A column in a drone's body has to carry the electronics and cool them, in air of up to 50 °C. Datum: amid the rotors at arm height; x right as seen from the front, y aft, z up, mm.

It stands on two posts at z = 10 and carries a sensor tray at z = 110, with M3 screws at (±40, -62.5) at both ends. Its front lies at y = -66. A 10 W computer, 72 x 36, bolts flat on it round z = 74 with M2 screws at x = ±40. A 72 x 40 circuit board stands 3 mm off it on M2 screws at x = ±32, z = 16 and 48. Two battery sockets, 15 wide, are centred on x = ±29 against a face at y = -62, with M2 screws at x = 27 and -31, z = 42 and 76.

A fan above z = 110 draws air upward within x = ±20, y = -63 to -47. Quantity: 20,000 a year.

The section can be the same from bottom to top, so this is an extrusion in 6063-T6, sawn to 100 mm, drilled, tapped and anodised. One die gives column, mounting faces and cooling channels.

Open fins would let the fan's air wander over the circuit boards with whatever damp it carries. Seven closed channels, 4.4 x 16.2 mm with 1.3 mm walls between them, keep it inside. Their walls add up to 0.029 m². At about 20 W/m²K, 10 W raises them 10 / (0.029 x 20) = 17 K above the air, to be tested.

The block of channels is 41.2 mm wide, which just fits between the battery sockets. Beside it the section thins to a 4 mm web, whose rear face carries the sockets. The outer edges thicken to 7 mm, to hold the M3 threads in both ends and the computer's screws.

The model, in build123d:

```python
"""Heat sink. Hollow extrusion, and the column that the tower's boards hang on. Its front face is drawn at y = 0, which is y = -66 from the brief's datum; x and z are the brief's"""

import math
from build123d import *

PITCH = {2: 0.4, 3: 0.5, 4: 0.7, 5: 0.8, 6: 1}  # ISO 261 coarse threads
POST_Z, TRAY_Z = 10, 110
SINK_Y, SINK_T, SINK_HALF = -66, 4, 40
DUCTS, DUCT_PITCH, DUCT_FROM, DUCT_TO, FIN_T = 7, 5.7, 2.5, 18.7, 1.3  # closed air channels of the heat sink
SPINE_Y = 122.8
FLIGHT_Z = 32
COMPUTER_Z = 74
SPACER_H = 3
PACK_X = 43
PACK_Z = 63
PACK_PLUG_X = -14


def each(frames, places):
    return [f * p for f in frames for p in places]


def slope(angle):
    return math.tan(math.radians(angle))


BOTH = (1, -1)
HERE, FLIP = Location(), Rot(X=180)
FORWARD, BACKWARD = Rot(X=90), Rot(X=-90)  # z turned to -y and to +y
POSTS = [Pos(s * SINK_HALF, SINK_Y + 3.5, 0) for s in BOTH] + [Pos(0, SPINE_Y - 6.5, 0)]
FLIGHT_SCREWS = [Pos(a * 32, b * 16, 0) for a in BOTH for b in BOTH]
COMPUTER_SCREWS = [Pos(s * SINK_HALF, 0, 0) for s in BOTH]
FLIGHT = Pos(0, SINK_Y - SPACER_H, FLIGHT_Z) * FORWARD
COMPUTER = Pos(0, SINK_Y, COMPUTER_Z) * FORWARD
CONTACTS = [Pos(s * (PACK_X + PACK_PLUG_X), SINK_Y + SINK_T, PACK_Z) * BACKWARD for s in BOTH]
CONTACT_SCREWS = [Pos(-2, y, 0) for y in (-13, 21)]


def outline(corners, inset=0):
    """A sketch through corners (x, y) or (x, y, radius), drawn in by inset."""
    spots = [Vector(c[0], c[1]) for c in corners]
    hand = math.copysign(1, sum(a.cross(b).Z for a, b in zip(spots, spots[1:] + spots[:1])))
    turns = []
    for k, corner in enumerate(corners):
        a, b = (spots[k] - spots[k - 1]).normalized(), (spots[(k + 1) % len(spots)] - spots[k]).normalized()
        at = spots[k] + Vector(-a.Y - b.Y, a.X + b.X) * (hand * inset / (1 + a.dot(b)))
        if len(corner) < 3:
            turns.append([at])
            continue
        radius, half = max(corner[2] - inset * hand * math.copysign(1, a.cross(b).Z), 0.3), math.acos(a.dot(b)) / 2
        run = radius * math.tan(half)
        turns.append([at - a * run, at + (b - a).normalized() * (radius / math.cos(half) - radius), at + b * run])
    edges = []
    for turn, following in zip(turns, turns[1:] + turns[:1]):
        if len(turn) == 3:
            edges.append(Edge.make_three_point_arc(*turn))
        edges.append(Edge.make_line(turn[-1], following[0]))
    return Face(Wire(edges))


def box(x0, x1, y0, y1, *radius):
    return [(x0, y0, *radius), (x1, y0, *radius), (x1, y1, *radius), (x0, y1, *radius)]


def mirrored(half):
    """Corners for x > 0, completed about the y axis."""
    return half + [(-c[0], *c[1:]) for c in reversed(half)]


def blend(sections, on=HERE, mode=Mode.ADD):
    """A ruled loft through (corners, height, inset)."""
    return loft([on * Pos(0, 0, z) * outline(corners, inset) for corners, z, inset in sections], ruled=True, mode=mode)


def stepped(corners, levels, on=HERE, mode=Mode.ADD):
    """One outline at several (height, inset): drafted walls with broken edges."""
    return blend([(corners, z, inset) for z, inset in levels], on, mode)


def pad(corners, start, end, draft=0, inset=0, on=HERE, mode=Mode.ADD):
    """An extrusion that narrows toward its end by the draft."""
    if draft:
        return stepped(corners, [(start, inset), (end, inset + abs(end - start) * slope(draft))], on, mode)
    return extrude(on * Pos(0, 0, start) * outline(corners, inset), end - start, dir=Plane(on).z_dir, mode=mode)


def pocket(*sizes, **options):
    return pad(*sizes, **options, mode=Mode.SUBTRACT)


def peg(on, d, start, end, draft=0):
    plane = Plane(on * Pos(0, 0, start) * (HERE if end > start else FLIP))
    length = abs(end - start)
    return Solid.make_cone(d / 2, d / 2 - length * slope(draft), length, plane) if draft else Solid.make_cylinder(d / 2, length, plane)


def holes(places, d, start, end, draft=0):
    add([peg(on, d, start, end, draft) for on in places], mode=Mode.SUBTRACT)


def drilled(table):
    """Rows of (kind, diameter, depth, places); a place lies on the face and points out of it. Blind threads are drilled three pitches deeper."""
    for kind, d, depth, places in table:
        holes(places, d, 0.3, -depth)
        if kind == "blind thread":
            holes(places, d - PITCH[d], -depth, -depth - 3 * PITCH[d])


def lifted(places, z):
    return each(places, [Pos(0, 0, z)])


def under(places, z):
    return each(places, [Pos(0, 0, z) * FLIP])


DUCTS_HALF = (DUCTS * DUCT_PITCH + FIN_T) / 2
SINK = mirrored([(DUCTS_HALF, DUCT_TO + FIN_T), (DUCTS_HALF, SINK_T), (SINK_HALF - 3, SINK_T), (SINK_HALF - 3, 7), (SINK_HALF + 3.5, 7), (SINK_HALF + 3.5, 0)])
SINK_DUCTS = [box(x + FIN_T, x + DUCT_PITCH, DUCT_FROM, DUCT_TO) for k in range(DUCTS) for x in [k * DUCT_PITCH - DUCTS_HALF]]
SINK_AT = Pos(0, SINK_Y, 0)
SINK_HOLES = [(kind, d, depth, each([SINK_AT.inverse()], places)) for kind, d, depth, places in (
    ("blind thread", 3, 9, lifted(POSTS[:2], TRAY_Z) + under(POSTS[:2], POST_Z)),
    ("thread", 2, 4.5, lifted(each([FLIGHT], FLIGHT_SCREWS), -SPACER_H) + each(CONTACTS, CONTACT_SCREWS)),
    ("thread", 2, 7.5, each([COMPUTER], COMPUTER_SCREWS)))]

with BuildPart() as sink:
    pad(SINK, POST_Z, TRAY_Z)
    for duct in SINK_DUCTS:
        pocket(duct, POST_Z, TRAY_Z)
    drilled(SINK_HOLES)

result = sink.part
```
